- Drives one side of a body grip trap by pushing two points apart along the legs of its frames.
- Datum: the frames' pivot axis. Each point of push encircles two 4.8 mm rods that lie side by side, 9.8 mm over both.
- The points sit 5 mm either side of the axis when set and 44 mm when shut.
- Push at each point: at least 50 N set and 20 N shut.
- The frames are already closed loops when this part is fitted.
- It may reach 165 mm outward from the pivot.
- A locking hook with a 5.0 mm loop slides along it, and a tether links through it.
- It is squeezed by hand, with 200 N at most.
- The maker can't harden steel.
- Wet use, 60,000 a year.

A torsion coil with two long arms gives the travel, and an eye on each arm encircles the rods. The wire is oil-tempered chrome-silicon, 4.3 mm, which arrives hard and slides in the hook's loop.

A coil of 2.5 turns on a 38 mm mean diameter, wound 46° tighter when set, gives about 8,800 N·mm. At 128.5 mm that is about 70 N per eye, and an estimated 27 N remains when shut. The stress is 70 × 147.5 / 7.8 = 1,320 MPa, or 1,450 with curvature, which is 78% of the wire's 1,860 MPa. The load winds the coil tighter, the favourable direction for a torsion spring.

Each eye has an 18.1 mm bore and stops 2.7 mm short of its neck, so it can be sprung over one rod after the other. The coil's outer edge lies 150 mm from the pivot. The eyes are formed on the coiler, before stress relief. The finish is phosphate and oil.

The model, in CadQuery:

```python
"""Spring, drawn as set: sizes from the coil's centre, arms along +x; the frames' pivot is at x = 128.5."""

import math

import cadquery as cq

SPRING_WIRE = 4.3
COIL_R, COIL_TURNS, COIL_PITCH = 19, 2.5, 4.9
ARM_ROOT = cq.Vector(0, -COIL_R, COIL_TURNS * COIL_PITCH / 2)
ARM_LENGTH, ARM_TAPER = 108, 0.46
NECK_R, NECK_ANGLE = 8.6, 30
EYE_R, EYE_ANGLE, EYE_FLANK, EYE_TWIST = 11.2, 255, 13, 10
EYE_TAIL = 9  # it stops 2.7 short of the neck, so the eye can be sprung over a rod


def neck_point(angle):
    a = math.radians(angle)
    return NECK_R * math.sin(a), NECK_R * (1 - math.cos(a))


def spring_arm():
    """The upper arm, bowed by its load; the lower one is the same, turned over."""
    return cq.Edge.makeTangentArc(
        ARM_ROOT, cq.Vector(1, 0, 0), cq.Vector(ARM_LENGTH, 0, 0) + ARM_ROOT * ARM_TAPER
    )


def spring_path():
    arm = spring_arm()
    along = arm.tangentAt(1)
    across = along.cross(cq.Vector(0, 0, 1))
    chord = 2 * EYE_R * math.sin(math.radians(EYE_ANGLE / 2))
    chord_angle = math.radians(NECK_ANGLE - EYE_ANGLE / 2)
    eye = (
        cq.Workplane(cq.Plane(arm.endPoint(), along, across))
        .transformed(rotate=(EYE_TWIST, 0, 0))
        .threePointArc(neck_point(NECK_ANGLE / 2), neck_point(NECK_ANGLE))
        .polarLine(EYE_FLANK, NECK_ANGLE)
        .tangentArcPoint((chord * math.cos(chord_angle), chord * math.sin(chord_angle)))
        .polarLine(EYE_TAIL, NECK_ANGLE - EYE_ANGLE)
        .wire()
    )
    leg = [arm, *eye.val().Edges()]
    coil = cq.Wire.makeHelix(COIL_PITCH, 2 * ARM_ROOT.z, COIL_R).moved(
        cq.Location(cq.Vector(0, 0, -ARM_ROOT.z), cq.Vector(0, 0, 1), 90)
    )
    lower_leg = [edge.rotate(cq.Vector(0, 0, 0), cq.Vector(1, 0, 0), 180) for edge in leg]
    return cq.Wire.assembleEdges([*leg, *coil.Edges(), *lower_leg])


path = spring_path()
d = SPRING_WIRE

result = (
    cq.Workplane(cq.Plane(path.positionAt(0), normal=path.tangentAt(0)))
    .circle(d / 2)
    .sweep(cq.Workplane(obj=path), transition="transformed")
)
```
